Air at up to 0.9 MPa drives this piston along a 20 mm bore at up to 500 mm/s, with a separate wear ring behind it to keep it centred; 1,200 a year are needed. It sits on a 6 mm stud against an 8 mm rod's shoulder, is sealed on the stud by an O-ring between 4 and 5.6 mm from that shoulder, and carries a two-way seal of 20 × 14 × 2.2 mm. On its front face it holds a rubber bumper, 18 mm outside, 8.5 mm inside and 1.5 mm thick, that can land on a cap with a 12 mm opening, and behind it a brittle ring magnet of 19 × 12 × 2.5 mm is shut in by a nut whose face lies 7.9 mm behind the bumper's seat and is tightened to 1.5 N m.

The magnet is brittle, so the nut must not clamp on it. The piston has a core, 11.85 mm across, that passes through the magnet and stands 2.65 mm beyond the rim. The nut lands on this core and leaves the 2.5 mm magnet 0.15 mm of play.

I turn the piston from 6061-T6 bar. The bore, the seal groove and the magnet's seat come from one holding, so they share an axis. The rim is 19.6 mm across, 0.2 mm clear of the bore all round.

The seal groove is 14 mm at its floor and 2.65 mm wide. Its front land is 1.6 mm thick, because it also backs the bumper; the rear land is 1 mm.

The bumper snaps over an 11 mm lip into a 9 mm groove, so it needs no glue. This boss enters the cap's 12 mm opening. Its front end bears on the rod's shoulder.

CAD program (CadQuery, mm):

```python
"""Piston. The bumper's seat is at z = 0 and +Z runs back toward the nut; the rod's shoulder is at z = -2.5."""

import cadquery as cq

M6 = (6, 1, 5)
LEAD_IN, FINE_LEAD_IN = 0.4, 0.3
PISTON_D, PISTON_LAND, PISTON_REAR_LAND = 19.6, 1.6, 1  # the front land backs a bumper
SEAL_GROOVE_D, SEAL_GROOVE_W = 14, 2.65
MAGNET_ID = 12
MAGNET_T = 2.5
MAGNET_PLAY = 0.15
BOSS_D, BOSS_L, BOSS_GROOVE_D, BOSS_GROOVE_W = 11, 2.5, 9, 1.6  # a bumper's seat
PISTON_RIM = PISTON_LAND + SEAL_GROOVE_W + PISTON_REAR_LAND
PISTON_L = PISTON_RIM + MAGNET_T + MAGNET_PLAY


def round_piece(points):
    """Revolves the (radius, z) section of a round piece."""
    return cq.Workplane("XZ").polyline(points).close().revolve(360, (0, 0), (0, 1))


def bumper_boss():
    """Stands on a face at z = 0; the bumper is stretched over its lip into the groove."""
    groove, lip = BOSS_GROOVE_D / 2, BOSS_D / 2
    return round_piece([(0, 0), (groove, 0), (groove, BOSS_GROOVE_W), (lip, BOSS_GROOVE_W), (lip, BOSS_L - FINE_LEAD_IN), (lip - FINE_LEAD_IN, BOSS_L), (0, BOSS_L)])


r, groove, seat = PISTON_D / 2, SEAL_GROOVE_D / 2, (MAGNET_ID - MAGNET_PLAY) / 2
piston = (
    round_piece([(0, 0), (r - LEAD_IN, 0), (r, LEAD_IN), (r, PISTON_LAND), (groove, PISTON_LAND), (groove, PISTON_LAND + SEAL_GROOVE_W),
                 (r, PISTON_LAND + SEAL_GROOVE_W), (r, PISTON_RIM), (seat, PISTON_RIM), (seat, PISTON_L - LEAD_IN),
                 (seat - LEAD_IN, PISTON_L), (0, PISTON_L)])
    .union(bumper_boss().rotate((0, 0, 0), (1, 0, 0), 180))
    .faces(">Z").workplane(origin=(0, 0, PISTON_L)).hole(M6[0])
)
# the mouths of the hole
piston = piston.faces("<Z or >Z").edges(cq.selectors.RadiusNthSelector(0)).chamfer(FINE_LEAD_IN)

result = piston
```
